Please draw the lid for a cast cable housing on a welding robot. It keeps dust and spatter off the cables and comes off for service; it carries no load beyond knocks.

Coordinates are in mm from the robot's turning axis. The housing's flat rim follows (68, −138), (142, −138), (142, −92), (214, −92), (214, 92), (142, 92), (142, 164), (68, 164). The corners at x 214 have a 58 mm radius, the two at y 164 have 8 mm, and the inner ones 6 mm.

M5 threads in the rim: (75, 157), (135, 157), (75, 92), (137, 104), (182, 78), (206, 0), (182, −78). Four more, at (75, −126), (135, −126), (75, −92) and (135, −98), also hold a hood that stands on the lid. The hood must stay open to the housing; its inside spans x 85 to 125 and y −134 to −30. We build 300 robots a year, with one lid each.

A flat cover with no load is a sheet part. I cut it by laser from 2 mm DC01 steel, which needs no tool at 300 a year and stands up to spatter better than plastic. Paint keeps rust off.

The outline follows the housing's rim, so no edge stands out to catch a sleeve. Eleven holes of 5.5 mm give the M5 screws 0.25 mm all round, enough for the scatter of a drilled casting. Four of them are shared with the hood, so one set of screws clamps both.

The opening under the hood is 36 × 96 mm with 6 mm corners. It stays 2 mm inside the hood's inner walls at the sides and 4 mm at the ends, so the hood's foot rests on the lid all round. The cut edges are broken, because hands meet them. Apart from the screw holes and this opening the sheet is closed: even a 4 mm hole with no screw in it would open straight above the cables and let dust and spatter in.

The model, in FreeCAD:

```python
"""Cable box lid."""

import math
import FreeCAD as App
import Part
from FreeCAD import Vector

CLEAR = {3: 3.4, 4: 4.5, 5: 5.5, 6: 6.6, 8: 9, 10: 11}
SHEET = 2  # lids and covers
CABLE_BOX = (68, 142, -138, 164)
CABLE_LOBE = (214, 92, 58)
LID_SCREWS = ((75, 157), (135, 157), (75, 92), (137, 104), (182, 78), (206, 0), (182, -78))
HOOD = (81, 129, -138, -26)
HOOD_SCREWS = ((75, -126), (135, -126), (75, -92), (135, -98))


def outline(*points, radius=0):
    """A polygon; a third number on a point rounds that corner."""
    spots = [Vector(p[0], p[1], 0) for p in points]
    corners = []
    for i, p in enumerate(points):
        r = p[2] if len(p) > 2 else radius
        spot = spots[i]
        if not r:
            corners.append((spot,))
            continue
        a = (spots[i - 1] - spot).normalize()
        b = (spots[(i + 1) % len(spots)] - spot).normalize()
        half = a.getAngle(b) / 2
        reach = r / math.tan(half)
        middle = spot + (a + b).normalize() * (r / math.sin(half) - r)
        corners.append((spot + a * reach, middle, spot + b * reach))
    edges = []
    for i, corner in enumerate(corners):
        edges.append(Part.makeLine(corners[i - 1][-1], corner[0]))
        if len(corner) == 3:
            edges.append(Part.Arc(*corner).toShape())
    return Part.Face(Part.Wire(edges))


def oblong(u0, u1, v0, v1, radius=0):
    return outline((u0, v0), (u1, v0), (u1, v1), (u0, v1), radius=radius)


def pierced(face, *holes):
    """A flat face with round holes, each (diameter, spots)."""
    circles = [
        Part.Face(Part.Wire(Part.makeCircle(d / 2, Vector(x, y, 0))))
        for d, spots in holes
        for x, y in spots
    ]
    return face.cut(circles).Faces[0]


def cable_box_plan():
    (x0, x1, y0, y1), (back, side, corner) = CABLE_BOX, CABLE_LOBE
    return outline(
        (x0, y0),
        (x1, y0),
        (x1, -side, 6),
        (back, -side, corner),
        (back, side, corner),
        (x1, side, 6),
        (x1, y1, 8),
        (x0, y1, 8),
    )


def lid_flat():
    lid = pierced(cable_box_plan(), (CLEAR[5], [*LID_SCREWS, *HOOD_SCREWS]))
    opening = oblong(HOOD[0] + 6, HOOD[1] - 6, HOOD[2] + 8, HOOD[3] - 8, 6)
    return lid.cut(opening).Faces[0]


result = lid_flat().extrude(Vector(0, 0, SHEET))
Part.show(result)
```
